Each end of an aluminium box tube, 40 × 50 mm with 2 mm walls and a stop button in its front, needs closing and holding to a mast 30 mm wide; the tube stands along the mast with its rear wall 2 mm from the mast's face. That face has a slot on its centreline which takes M5 nuts at any height. A 3 mm lead passes both ends of the tube and a 4 mm cable the lower one, 12 mm to either side of the centreline and 9 mm from the mast, a hand may strike the button towards the mast with 100 N, and 20 of these parts are needed a year for indoor use. UV-C lamps stand higher on the mast, and their light falls on both caps, most of it on the upper one.

Closing the tube and holding it can be one job. The cap is a plate 44 × 54 × 4 mm with a groove 2 mm deep and 2.4 mm wide, which fits the tube's wall with 0.2 mm of play each side. With a cap on each end, the tube is trapped and needs no screws of its own.

An ear 40 mm wide, 15 mm deep and 16 mm high stands on the plate's outer side, flush with its rear edge. A 5.5 mm hole takes the M5 screw into the mast. Ear and rim both lie on the mast's face, so a blow on the button presses plastic on metal and doesn't load the screw.

Two 5 mm holes for lead and cable run through plate and ear. The ear's depth leaves 3.5 mm of wall in front of them. A notch in the rim lets a blade prise the cap off.

It is printed in PETG with the groove on the bed and the ear up. Bare PETG turns brittle under UV-C, and a cap that cracks could let the stop button come off the mast. So the whole outside is rubbed down and given two coats of opaque paint before the cap is fitted. That includes the rear, as the mast covers only 30 of its 44 mm. The groove is masked, because paint in it would tighten its fit on the tube.

CAD program (CadQuery, mm):

```python
"""Switch cap. Grooved for the case's end; its ear is screwed to the mast, which lies at -y."""

import cadquery as cq

CLEAR = {3: 3.4, 4: 4.5, 5: 5.5}  # clearance holes
PRINT_PLAY = 0.4
BOX_W = 40
BOX_DEEP = 50
BOX_WALL = 2
BOX_CAP_T, BOX_CAP_RIM, BOX_CAP_GROOVE, EAR_T, EAR_H, BOX_WIRE_X, BOX_WIRE_Y, BOX_WIRE_D = 4, 1.8, 2, 15, 16, 12, 9, 5

play = PRINT_PLAY / 2
w, l = BOX_W + 2 * (play + BOX_CAP_RIM), BOX_DEEP + 2 * (play + BOX_CAP_RIM)

plate = cq.Workplane("XY").rect(w, l).extrude(BOX_CAP_T).edges("|Z").fillet(1.5)
ear = (
    cq.Workplane("XY", origin=(0, (EAR_T - l) / 2, BOX_CAP_T))
    .rect(BOX_W, EAR_T)
    .extrude(EAR_H)
    .edges("|Z")
    .fillet(1.5)
)
groove = (
    cq.Workplane("XY")
    .rect(BOX_W + 2 * play, BOX_DEEP + 2 * play)
    .rect(BOX_W - 2 * (BOX_WALL + play), BOX_DEEP - 2 * (BOX_WALL + play))
    .extrude(BOX_CAP_GROOVE)
)
notch = (  # a notch in the rim, to prise the cap off by
    cq.Workplane("XY")
    .center(0, -BOX_DEEP / 2 - BOX_CAP_RIM)
    .rect(8, 2 * BOX_CAP_RIM)
    .extrude(BOX_CAP_GROOVE)
)
wires = (
    cq.Workplane("XY")
    .pushPoints([(s * BOX_WIRE_X, BOX_WIRE_Y - l / 2) for s in (-1, 1)])
    .circle(BOX_WIRE_D / 2)
    .extrude(BOX_CAP_T + EAR_H)
)
screw = cq.Workplane("XZ").center(0, BOX_CAP_T + EAR_H / 2).circle(CLEAR[5] / 2).extrude(l)

# Two coats of opaque paint on the outside keep the ultraviolet off the PETG; the groove is masked
result = plate.union(ear).cut(groove).cut(notch).cut(wires).cut(screw)
```
